This is the left side of the microscope's moving stage frame, round a window 660 mm square. Measure outward from the window's edge, up from the carriages' tops, and along from mid-length.

- Two rail carriages, 34 mm wide, at ±210, 25 mm out; M4 threads on a 26 mm square.
- End bars, 32 mm high, close the frame at ±330; each has 5.5 mm holes 9 and 25 mm out, at mid-height.
- The glass rests on two points here, at ±160, 5.5 mm out. Their height is set from below with the glass in place.
- A rim, 20 mm wide, covers the top's inner edge; M3 at ±90 and ±270, 15 mm out.
- Inner face: a sensor flag, M4 at ±8, mid-height. Outer face: a glued scale strip, 644 x 10 mm.

Each glass point carries 27 N and each end 40 N. Ends may sink 0.01 mm. Ten a year.

The bar is milled from 6061 flat, 660 x 48 x 32 mm, level with the end bars. The carriages' middles are 420 mm apart, and 120 mm overhang beyond each. Carriages this short can't be counted on to clamp the bar, so it also slopes over them: 40 N at each end sinks the ends 40 x 120² x (3 x 420 + 2 x 120) / (6 x 69,000 x 131,000) = 0.016 mm. The glass points, 50 mm inside the carriages, lift them again by 27 x 50 x 370 x 120 / (2 x 69,000 x 131,000) = 0.003 mm. That leaves 0.013 mm, so the bar as drawn misses its limit by 0.003 mm. Before it is made, change it to mild steel of the same size, blackened instead of anodised: at 210,000 N/mm² the ends sink 0.004 mm, and the bar weighs 5 kg more.

The 48 mm width puts the outer face 6 mm outside the carriages, so the scale strip lies clear of them.

The carriage screws go down from the top. Some of them lie under the rim, so all eight heads are sunk 7 mm.

For the glass, an M4 thread runs 10 mm down from the top, and its 3.3 mm drill hole carries on right through. A key reaches the levelling screw from below by that way.

Each end has two M5 threads, 18 mm deep and drilled in a jig so that they meet the end bars' holes. Rim and flag get blind M3 and M4 threads. The bar is anodised black, which also keeps stray light down round the window.

The model, in CadQuery:

```python
"""Stage left bar."""

import math
import cadquery as cq

SIDES = (-1, 1)
PITCH = {3: 0.5, 4: 0.7, 5: 0.8, 6: 1, 8: 1.25, 10: 1.5, 12: 1.75, 16: 2, 18: 1}  # M18 is a fine thread
TAP_DRILL = {3: 2.5, 4: 3.3, 5: 4.2, 6: 5, 8: 6.8, 10: 8.5, 12: 10.2, 16: 14, 18: 17}
CLEARANCE = {3: 3.4, 4: 4.5, 5: 5.5, 6: 6.6, 8: 9, 10: 11}
COUNTERBORE = {3: 6.5, 4: 8, 5: 9.5, 6: 11}
CARRIAGE_HOLES = 26
FLAG_SCREWS = 16
Y_RAIL_X, Y_CARRIAGES = 355, 210
WINDOW = 660
FRAME_H = 32
FRAME_SIDE = 48
CORNER_SCREWS_X, RIM_SCREWS, RIM_SCREW_LINE = (339, 355), (-270, -90, 90, 270), 345
GLASS_SCREWS = (-160, 160)
LEVEL_LINE = 335.5


def drilled(body, plane, points, diameter, depth):
    return body.copyWorkplane(cq.Workplane(plane)).pushPoints(points).hole(diameter, depth)


def tapped(body, plane, points, size, depth, blind=False):
    body = drilled(body, plane, points, size, depth)
    if blind:
        body = drilled(body, plane, points, TAP_DRILL[size], depth + math.ceil(3 * PITCH[size]))
    return body


top = cq.Plane(origin=(0, 0, FRAME_H), xDir=(1, 0, 0), normal=(0, 0, 1))
back = cq.Plane(origin=(0, 0, FRAME_H / 2), xDir=(1, 0, 0), normal=(0, 1, 0))


def levelling_holes(body):
    """The key reaches each screw from below, with the glass in place."""
    points = [(x, WINDOW / 2 - LEVEL_LINE) for x in GLASS_SCREWS]
    body = drilled(body, top, points, TAP_DRILL[4], FRAME_H)
    return tapped(body, top, points, 4, 10)


def stage_side():
    body = cq.Workplane("XY").box(WINDOW, FRAME_SIDE, FRAME_H, centered=(True, True, False))
    body = body.translate((0, -FRAME_SIDE / 2, 0))
    body = levelling_holes(body)
    for s in SIDES:
        body = (
            body.copyWorkplane(cq.Workplane(top))
            .center(s * Y_CARRIAGES, WINDOW / 2 - Y_RAIL_X)
            .rarray(CARRIAGE_HOLES, CARRIAGE_HOLES, 2, 2)
            .cboreHole(CLEARANCE[4], COUNTERBORE[4], 7, FRAME_H)
        )
    body = tapped(body, top, [(x, WINDOW / 2 - RIM_SCREW_LINE) for x in RIM_SCREWS], 3, 10, blind=True)
    for s in SIDES:
        end = cq.Plane(origin=(s * WINDOW / 2, 0, FRAME_H / 2), xDir=(0, 1, 0), normal=(s, 0, 0))
        body = tapped(body, end, [(WINDOW / 2 - x, 0) for x in CORNER_SCREWS_X], 5, 18, blind=True)
    return body


part = stage_side()
result = tapped(part, back, [(s * FLAG_SCREWS / 2, 0) for s in SIDES], 4, 10, blind=True)
```
